The suction fan of a window cleaning robot stands on a short air pipe, and the joint between the two must not leak.

- The pipe's end is a flat ring, 26 mm inside and 30 outside. Its axis and end face are the datum.
- The fan's flat base lies 1.0 mm above that face, with an air hole of 25.6 mm.
- Three posts inside the pipe hold the base at this height. They reach out to radius 12.67 mm, and the seal must pass round them.
- The lid of the water tank surrounds the pipe's end with a round hole of 33 mm on the same axis. The lid's top is 0.7 mm above the pipe's end face, so the seal must lie inside this hole.
- Pressure across the joint: up to 3,400 Pa, inward.
- Moist air; the fan above turns at 24,000 rpm and shakes slightly.
- Needed: 60,000 a year.

Posts fix the gap at 1.0 mm, so the gasket only has to fill it and push back lightly. Closed-cell EVA foam 1.5 mm thick is squeezed by a third. It keeps out moist air and follows small errors in the height of the posts.

The inner diameter is 25.6 mm, the same as the base's air hole, so no foam hangs into the stream. It also clears the three posts by 0.13 mm, and they centre the ring while the fan is set down.

The outer diameter is 32 mm, 1 mm beyond the pipe all round and 0.5 mm clear of the lid's hole. The sealing width is set by the pipe's own 2 mm wall. As a flat ring it is cut from sheet on a steel-rule die.

CAD program (CadQuery, mm):

```python
"""Fan gasket."""

import cadquery as cq

FAN_GASKET_ID, FAN_GASKET_OD, FAN_GASKET_T = 25.6, 32, 1.5


result = (
    cq.Workplane("XY")
    .circle(FAN_GASKET_OD / 2)
    .circle(FAN_GASKET_ID / 2)
    .extrude(FAN_GASKET_T)
)
```
